This is the lower jaw of a bicycle saddle clamp: it carries two round 7 mm rails, 43 mm apart, on the concave toothed seat of a seatpost, and 100,000 are needed a year. The seat is 34 mm wide across the bicycle, with tooth roots on a 22 mm radius and teeth 0.45 mm deep at 3° pitch, and the jaw may take up 60 mm across and 40 mm along the rails. Measured from the plane of the rail axes, the upper jaw's flat underside lies 1.1 mm above, and an upright M8 bolt midway between the rails swings 10° fore and aft about a cross axis 17.8 mm above; each rail presses down with up to 8,100 N, outdoors in rain and road salt.

The teeth run across the bicycle and the rails along it, so I forge the teeth and mill the rail seats across them. The material is 6061-T6, aged after forging, then tumbled and painted against salt.

The plate is 54 × 33 mm. At that width the outermost tooth flank still has 3° of draft; one more tooth each side would have none. Crests and roots are rounded 0.15 mm so that the die fills. The belly tapers at the ends, so the lowest crest is 33 mm long and the 34 mm seat supports it fully.

Two ribs give each rail two seats about 27 mm apart, so a bent rail cannot rock. The grooves have a 3.6 mm radius and are 2.4 mm deep, which leaves 2.2 mm to the upper jaw. The floor between the ribs lies about 0.5 mm below the grooves, and the fine seam along its middle about 0.25 mm below.

The slot is 9 mm wide for the M8 bolt and 19 mm long. At its lower mouth, 30.7 mm below the pivot, the bolt reaches 30.7 × tan 10° + 4.1 = 9.5 mm from the centre.

The model, in FreeCAD:

```python
"""Lower cradle: x across the bicycle, y along the rails, z up.

z = 0 is the top of the ribs, 1.1 mm below the plane of the rail axes.
"""

import FreeCAD as App
import Part
from FreeCAD import Vector
from math import asin, cos, degrees, exp, radians, sin, sqrt, tan

RAIL_CENTRES = 43
SEAT_R = 3.6
SEAT_DEPTH = 2.4
JAW_LENGTH = 54
SLOT_WIDTH = 9  # clearance for M8
CRADLE_WIDTH = 33
RIB_HEIGHT = 5.8
RIB_EDGE_R = 0.8
CORNER_R = 1.2
DRAFT = 3
CHANNEL_WIDTH = 21
CHANNEL_DRAFT = 5
FLOOR_DEPTH = 2.9
FLOOR_SEAM = 0.25
FLOOR_ROOT_R = 0.8
DISH_DEPTH = 2
DISH_REACH = 10
FLOOR_STATIONS = 15
BELLY_R = 22  # mates with the post's toothed seat, which must be 34 wide to bear the whole crest
TOOTH_STEP = 3
TOOTH_DEPTH = 0.45  # leaves the outermost flank its draft
TOOTH_R = 0.15  # at crest and root, so that the die fills
RAMP_ANGLE = 38
RECESS_WIDTH = 22
RECESS_DEPTH = 4.6
RECESS_ANGLE = 48
CRADLE_SLOT = 19
ROOT_R = BELLY_R - TOOTH_DEPTH
BELLY_Z = sqrt(ROOT_R ** 2 - (CRADLE_WIDTH / 2) ** 2) - RIB_HEIGHT
CRADLE_HEIGHT = BELLY_R - BELLY_Z
SEATS = [(side * RAIL_CENTRES / 2, SEAT_R - SEAT_DEPTH) for side in (-1, 1)]


def rounded_polygon(corners):
    """Closed wire round (point, radius) corners; radius 0 leaves a corner sharp."""
    rounds = []
    for i, (point, r) in enumerate(corners):
        if r == 0:
            rounds.append((point, None, point))
            continue
        back = (corners[i - 1][0] - point).normalize()
        ahead = (corners[(i + 1) % len(corners)][0] - point).normalize()
        half = back.getAngle(ahead) / 2
        middle = point + (back + ahead).normalize() * (r / sin(half) - r)
        rounds.append((point + back * (r / tan(half)), middle, point + ahead * (r / tan(half))))

    edges = []
    for i, (start, middle, end) in enumerate(rounds):
        if middle is not None:
            edges.append(Part.Arc(start, middle, end).toShape())
        edges.append(Part.LineSegment(end, rounds[(i + 1) % len(rounds)][0]).toShape())
    return Part.Wire(edges)


def plate_outline(z, inset=0):
    x, y = JAW_LENGTH / 2 - inset, CRADLE_WIDTH / 2 - inset
    corners = [(-x, -y), (x, -y), (x, y), (-x, y)]
    return rounded_polygon([(Vector(*corner, z), CORNER_R - inset) for corner in corners])


def belly_section():
    """The toothed arc that lies in the post's seat, closed along the back of the plate."""
    x = -JAW_LENGTH / 2
    flanks = int(2 * degrees(asin(CRADLE_WIDTH / 2 / ROOT_R)) / TOOTH_STEP)  # each side of the middle crest
    corners = [(Vector(x, -CRADLE_WIDTH / 2, -RIB_HEIGHT), 0)]
    for k in range(-flanks, flanks + 1):
        r, angle = ROOT_R if k % 2 else BELLY_R, radians(k * TOOTH_STEP / 2)
        corners.append((Vector(x, r * sin(angle), BELLY_Z - r * cos(angle)), TOOTH_R))
    corners.append((Vector(x, CRADLE_WIDTH / 2, -RIB_HEIGHT), 0))
    return Part.Face(rounded_polygon(corners))


def make_cradle_forging():
    end, belly = JAW_LENGTH / 2, CRADLE_HEIGHT - RIB_HEIGHT + 1
    outline = plate_outline(-RIB_HEIGHT)

    # Toothed belly, ramped off toward both ends
    ramp_end = end - belly / tan(radians(RAMP_ANGLE))
    ramps = Part.Face(Part.makePolygon([
        Vector(-end, -CRADLE_WIDTH, -RIB_HEIGHT),
        Vector(end, -CRADLE_WIDTH, -RIB_HEIGHT),
        Vector(ramp_end, -CRADLE_WIDTH, -RIB_HEIGHT - belly),
        Vector(-ramp_end, -CRADLE_WIDTH, -RIB_HEIGHT - belly),
        Vector(-end, -CRADLE_WIDTH, -RIB_HEIGHT),
    ])).extrude(Vector(0, 2 * CRADLE_WIDTH, 0))
    forging = belly_section().extrude(Vector(JAW_LENGTH, 0, 0))
    forging = forging.common(Part.Face(outline).extrude(Vector(0, 0, -belly))).common(ramps)

    # Plate
    top = plate_outline(0, RIB_HEIGHT * tan(radians(DRAFT)))
    forging = forging.fuse(Part.makeLoft([outline, top], True, True))

    # Channel between the ribs: its floor is dished round the bolt, with a fine seam along the middle
    root = CHANNEL_WIDTH / 2
    mouth = root + (FLOOR_DEPTH + 1) * tan(radians(CHANNEL_DRAFT))
    stations = []
    for k in range(FLOOR_STATIONS):
        x = (end + 1) * (2 * k / (FLOOR_STATIONS - 1) - 1)
        low = FLOOR_DEPTH + DISH_DEPTH * exp(-(x / DISH_REACH) ** 2)
        half = [(FLOOR_SEAM, -low, 0), (root, -FLOOR_DEPTH, FLOOR_ROOT_R), (mouth, 1, 0)]
        points = [(-y, z, r) for y, z, r in half[::-1]] + [(0, FLOOR_SEAM - low, 0)] + half
        stations.append(rounded_polygon([(Vector(x, y, z), r) for y, z, r in points]))
    channel = Part.makeLoft(stations, True, False, False, 8)
    forging = forging.cut(channel)
    rib_edges = [edge for edge in forging.Edges if edge.CenterOfMass.z > -1e-3]
    forging = forging.makeFillet(RIB_EDGE_R, rib_edges)

    # Recess under each end, which leaves a thin web between the ribs
    sections = []
    for drop in (0, belly):
        x = 1 + drop / tan(radians(RECESS_ANGLE))
        y = RECESS_WIDTH / 2 + drop * tan(radians(CHANNEL_DRAFT))
        sections.append(Part.makePolygon([
            Vector(end + 1 + i * x, j * y, -RECESS_DEPTH - drop)
            for i, j in ((-1, -1), (1, -1), (1, 1), (-1, 1), (-1, -1))
        ]))
    recess = Part.makeLoft(sections, True, True)
    return forging.cut(recess).cut(recess.mirror(Vector(0, 0, 0), Vector(1, 0, 0)))


seats = [
    Part.makeCylinder(SEAT_R, 2 * CRADLE_WIDTH, Vector(x, -CRADLE_WIDTH, z), Vector(0, 1, 0))
    for x, z in SEATS
]

slot_r = SLOT_WIDTH / 2
slot_y = CRADLE_SLOT / 2 - slot_r
slot = Part.Face(Part.Wire([
    Part.LineSegment(Vector(slot_r, -slot_y, 0), Vector(slot_r, slot_y, 0)).toShape(),
    Part.Arc(Vector(slot_r, slot_y, 0), Vector(0, slot_y + slot_r, 0), Vector(-slot_r, slot_y, 0)).toShape(),
    Part.LineSegment(Vector(-slot_r, slot_y, 0), Vector(-slot_r, -slot_y, 0)).toShape(),
    Part.Arc(Vector(-slot_r, -slot_y, 0), Vector(0, -slot_y - slot_r, 0), Vector(slot_r, -slot_y, 0)).toShape(),
])).extrude(Vector(0, 0, -CRADLE_HEIGHT - 1))

result = make_cradle_forging()
for tool in [*seats, slot]:
    result = result.cut(tool)
Part.show(result)
```
